A toy aircraft stands on four legs, one under each rotor pod, where an open gear wheel turns. The leg must also keep grass and dust out of it. Datum: rotor axis, ground at z = 0.

- Pod: drum 25.5 mm across, underside at z = 29.3. Two beads at ±45° from outward, 2.4 mm wide, reach 13.5 mm from the axis; their flat tops are at z = 30.6.
- Screw: 1.7 x 6, from below, 20.3 mm inboard, into a boss that starts at z = 30.3.
- Wheel: 21.1 mm across, underside at z = 28. A 3 mm shaft ends there too, and must not sink noticeably when the propeller is off.
- Pinion: hub 2.2 mm across, 12 mm inboard, down to z = 26.8.
- Load: 36 N on each leg in a flat fall from 1 m; more if one lands first.
- Needed: 160,000 a year, replaceable with one screwdriver.

Leg and gear cover are one PA6 moulding, because nylon takes knocks that would crack a stiffer plastic.

The cover's floor is 0.9 mm thick and lies at least 0.5 mm under the wheel, with a shallow dish over the leg. A pocket 4 mm across clears the pinion's hub by 0.4 mm. In the middle a pip stands 0.15 mm below the shaft's end, so the shaft cannot sink further than that.

The leg is a channel with 0.9 mm walls, open toward the body, which is stiff for its weight and needs only one slide in the mould. It ends under the closed floor, so dirt in the channel cannot reach the gear. Two ribs carry the leg's sides on across the dish above.

Two outer lugs have barbs that lap the beads by 0.5 mm. They do not have to bend: the leg is raised a little outboard and slid in over the beads. The screw then locks it, with 3.9 mm of its length in the boss.

The part in build123d (millimetres):

```python
"""Leg. About the rotor's axis, standing on z = 0."""

import functools
import math
from build123d import *

DRAFT = 0.7  # degrees, on bosses and ribs
PLAY = 0.1  # between mouldings
ARM_FLOOR = 29.3
DRUM_R = 12.9
DRUM_TAPER = 0.15
CLIP_ANGLE, CLIP_W, BEAD_R, BEAD_TOP = 45, 2.4, 13.5, 30.6
GEAR_ROOM_R, PINION_ROOM_R = 11.3, 3
FREE_D = 1.9
LEG_SCREW_U, LEG_SEAT = -20.3, 28.2
MODULE = 0.3
PINION_TEETH = 11
GEAR_TEETH = 69
MOTOR_U = -MODULE * (PINION_TEETH + GEAR_TEETH) / 2
MOTOR_D = 8.5
GEAR_Z = 28
COVER_Z, COVER_T, COVER_TAIL_R, COVER_STEP_U = 26.6, 0.9, 3.2, -16
LEG_ROWS = [(0, -1.3, 3.9, 3.2, 2.3), (17, 1.9, 9, 4.15, 3), (COVER_Z, 3.7, 10.4, 4.7, 3.2)]
LEG_WALL, LUG_W, LUG_T, LUG_TOP, LUG_BARB = 0.9, 4.6, 0.75, 32, 0.5
PAD_U, PAD_R, PAD_T, PAD_SLANT, POCKET_D, POCKET_Z = 1.4, 9.7, 1.1, 0.6, 4, 26.4  # the dished pad at the leg's root, the pocket for the pinion's hub
PIP_D, PIP_GAP = 1.8, 0.15  # under the shaft: it holds it at its height while the propeller is off


def turned(*profile):
    """A round body about z from corners (radius, z) or (radius, z, edge radius)."""
    with BuildPart() as body:
        with BuildSketch(Plane.XZ) as section:
            with BuildLine():
                Polyline(*[p[:2] for p in profile], close=True)
            make_face()
            for r, z, edge in (p for p in profile if len(p) > 2):
                fillet(section.vertices().sort_by_distance((r, z, 0))[0], edge)
        revolve(axis=Axis.Z)
    return body.part


def post(d, z0, z1, draft=DRAFT):
    """A drafted round post, d across at z0, that grows toward z1."""
    return turned((0, z0), (d / 2, z0), (d / 2 + abs(z1 - z0) * math.tan(math.radians(draft)), z1), (0, z1))


def rib(x0, x1, y0, y1, z0, z1, draft=DRAFT):
    """A drafted block, of the given outline at z0, that grows toward z1."""
    grow = 2 * abs(z1 - z0) * math.tan(math.radians(draft))
    with BuildPart() as block:
        for z, more in ((z0, 0), (z1, grow)):
            with BuildSketch(Plane.XY.offset(z)):
                with Locations(((x0 + x1) / 2, (y0 + y1) / 2)):
                    Rectangle(abs(x1 - x0) + more, abs(y1 - y0) + more)
        loft()
    return block.part


def bar(width, *profile, plane=Plane.XZ):
    """A profile of corners (x, z), width wide about y = 0; or on another plane."""
    with BuildPart() as block:
        with BuildSketch(plane):
            with BuildLine():
                Polyline(*profile, close=True)
            make_face()
        extrude(amount=width / 2, both=True)
    return block.part


def teardrop(r0, x0, r1, x1):
    """Two circles on the x axis (x1 < x0), joined by their tangents."""
    c = (r1 - r0) / (x0 - x1)
    s = math.sqrt(1 - c * c)
    a, b = (x0 + r0 * c, r0 * s), (x1 + r1 * c, r1 * s)
    with BuildSketch() as outline:
        with BuildLine():
            ThreePointArc(a, (x0 + r0, 0), (a[0], -a[1]))
            Line((a[0], -a[1]), (b[0], -b[1]))
            ThreePointArc((b[0], -b[1]), (x1 - r1, 0), b)
            Line(b, a)
        make_face()
    return outline.sketch


def leg_body(wall):
    """The leg's channel, drawn on past its open side."""
    rows = [(wall, *LEG_ROWS[0][1:]), LEG_ROWS[1], (COVER_Z + 0.5 + wall, *LEG_ROWS[2][1:])]
    with BuildPart() as leg:
        for z, edge, face, wide, narrow in rows:
            back = LEG_ROWS[0][1] - 0.05 - z / 40 - wall
            side = [(back, wide - 0.85 * wall), (face - 2 - 0.4 * wall, wide - wall), (face - wall, narrow - 0.5 - 0.4 * wall)]
            with BuildSketch(Plane.XY.offset(z)):
                with BuildLine():
                    Polyline(*side, *[(u, -v) for u, v in reversed(side)], close=True)
                make_face()
        loft(ruled=True)
    return leg.part


def pad_plane():
    """The pad's underside, which rises toward the body with the draft of the slide that forms the channel."""
    return Plane(Pos(PAD_U, 0, COVER_Z - PAD_T) * Rot(0, PAD_SLANT, 0))


@functools.cache
def leg_skin():
    inner = BEAD_R + PLAY
    with BuildPart() as leg:
        with BuildSketch(Plane.XY.offset(COVER_Z)) as plan:
            Circle(DRUM_R - DRUM_TAPER)
            add(teardrop(MOTOR_D / 2 + 2.6, MOTOR_U + 4, COVER_TAIL_R, LEG_SCREW_U))
            fillet(plan.vertices().filter_by_position(Axis.X, MOTOR_U, MOTOR_U + 3).sort_by(Axis.X)[-2:], 5)
        extrude(amount=ARM_FLOOR - COVER_Z)
        fillet(leg.edges().group_by(Axis.Z)[0], 1.5)
        with Locations((PAD_U, 0)):
            add(turned((0, COVER_Z - 2 * PAD_T), (PAD_R - 3.6, COVER_Z - 2 * PAD_T), (PAD_R, COVER_Z), (0, COVER_Z)))
        with Locations((MOTOR_U, 0)):
            add(post(POCKET_D + 1.2, POCKET_Z - 1, COVER_Z, 10))
        split(bisect_by=pad_plane())
        add(leg_body(0))
        with PolarLocations(0, 2, -CLIP_ANGLE, 4 * CLIP_ANGLE):  # the lugs, which slide over the drum's beads
            add(bar(LUG_W, (GEAR_ROOM_R, COVER_Z + 0.4), (inner + 0.2, COVER_Z + 1), (inner + LUG_T, COVER_Z + 1.8), (inner + LUG_T, ARM_FLOOR), (inner + LUG_T - 0.05, LUG_TOP), (inner, LUG_TOP), (inner, ARM_FLOOR), (GEAR_ROOM_R, ARM_FLOOR)))
            add(bar(CLIP_W - 0.2, (inner + 0.1, BEAD_TOP), (BEAD_R - LUG_BARB, BEAD_TOP), (BEAD_R - LUG_BARB, BEAD_TOP + 0.3), (inner + 0.1, LUG_TOP)))
            add(clip_window(), mode=Mode.SUBTRACT)
        tail = LEG_SCREW_U - COVER_TAIL_R - 1
        add(bar(2 * DRUM_R, (COVER_STEP_U + 1, COVER_Z - 0.5), (COVER_STEP_U - 1.5, LEG_SEAT), (tail, LEG_SEAT), (tail, COVER_Z - 0.5)), mode=Mode.SUBTRACT)  # seat of the screw
    return leg.part


def clip_window():
    """The opening under a lug's barb."""
    inner = BEAD_R + PLAY
    return bar(CLIP_W, (inner, COVER_Z - 1), (inner, BEAD_TOP), (inner - 0.9, BEAD_TOP), (inner - 1.1, COVER_Z - 1))


@functools.cache
def leg_room():
    floor = COVER_Z + COVER_T
    with BuildPart() as room:
        add(turned((0, floor), (GEAR_ROOM_R + 0.2, floor, 0.5), (GEAR_ROOM_R + 0.3, ARM_FLOOR + 1), (0, ARM_FLOOR + 1)))
        with BuildSketch(Plane.XY.offset(floor)):
            add(teardrop(4.2, MOTOR_U + 4, PINION_ROOM_R, MOTOR_U))
        extrude(amount=3)
        with Locations((MOTOR_U, 0)):
            add(post(POCKET_D, POCKET_Z, floor + 1))
        with Locations((LEG_SCREW_U, 0)):
            add(post(FREE_D, COVER_Z, ARM_FLOOR + 1))
        with Locations((PAD_U, 0)):
            add(turned((0, floor - PAD_T), (PAD_R - 2.1, floor - PAD_T), (PAD_R - 0.3, floor), (0, floor)))
        add(post(PIP_D, GEAR_Z - PIP_GAP, COVER_Z - 0.5, 8), mode=Mode.SUBTRACT)
        wide = LEG_ROWS[-1][3]
        add([rib(-GEAR_ROOM_R, GEAR_ROOM_R, s * wide, s * (wide - 0.7), floor - 0.1, COVER_Z - 0.5) for s in (-1, 1)], mode=Mode.SUBTRACT)  # the leg's sides run on as ribs across the dish
    return room.part


def leg_channel(reach):
    """Open toward the body, and drawn on that way; it ends under the pad, so that no dirt reaches the gear."""
    (_, foot, *_), (_, knee, _, wide, _) = LEG_ROWS[0], LEG_ROWS[-1]
    with BuildPart() as channel:
        add(leg_body(LEG_WALL))
        add(bar(2 * wide + 0.3, (-reach, -0.1), (foot, -0.1), (knee, COVER_Z), (-reach, COVER_Z)))
        split(bisect_by=pad_plane(), keep=Keep.BOTTOM)
    return channel.part


with BuildPart() as leg:
    add(leg_skin())
    add([leg_room(), leg_channel(PAD_R / 2)], mode=Mode.SUBTRACT)

result = leg.part
```
